When a pallet is pushed into a robot cell it has to halt at the same place every time, or the stack comes out crooked. Design the piece that halts it.

- It is carried by a steel guide rail, a box section that occupies the height from 30 to 90 mm above the floor and runs along the pallet's side.
- Pallet: EUR, 1200 × 800 × 144 mm. At its end, the corner block is 100 mm wide from the pallet's side and reaches from 22 to 100 mm height.
- The truck's fork tips can stick out under the pallet's end from 125 mm off its side, and must pass.
- Push: up to 2 kN from a truck, many times a day.
- Each cell has two, one per pallet: 120 a year.

The pallet's corner block is the solid thing to push against, so the stop stands in front of it and nowhere else. I use a 100 mm length of 40 × 60 × 3 steel box, welded end-on to the rail's side. It covers the block's full width and ends 25 mm short of the fork tips. The 60 mm height matches the rail, so the stop meets the block from 30 to 90 mm.

The 2 kN push acts about 50 mm out, which makes 100 N·m at the weld. The section's modulus that way, with its rounded corners, is about 6,900 mm³, so the steel sees 14.5 MPa. There is plenty left for a hard knock.

It is a plain square saw cut at both ends, deburred by hand, and powder coated together with the rail.

CAD program (CadQuery, mm):

```python
"""Pallet stop, drawn standing on the end that is welded to the rail. In use it lies level: z runs out from the rail's side, and y is upright, with y = 0 at 60 above the floor."""

import cadquery as cq

END_DEBURR = 0.2  # the ends of box sections and long folded sheets are deburred by hand
GUIDE = (40, 60, 3)
PALLET_STOP_L = 100

w, h, wall = GUIDE
bore = (
    cq.Workplane("XY")
    .rect(w - 2 * wall, h - 2 * wall)
    .extrude(PALLET_STOP_L)
    .edges("|Z")
    .fillet(wall / 2)
)
part = (
    cq.Workplane("XY")
    .rect(w, h)
    .extrude(PALLET_STOP_L)
    .edges("|Z")
    .fillet(1.5 * wall)
    .cut(bore)
    .faces("|Z")
    .edges()
    .fillet(END_DEBURR)
)

result = part
```
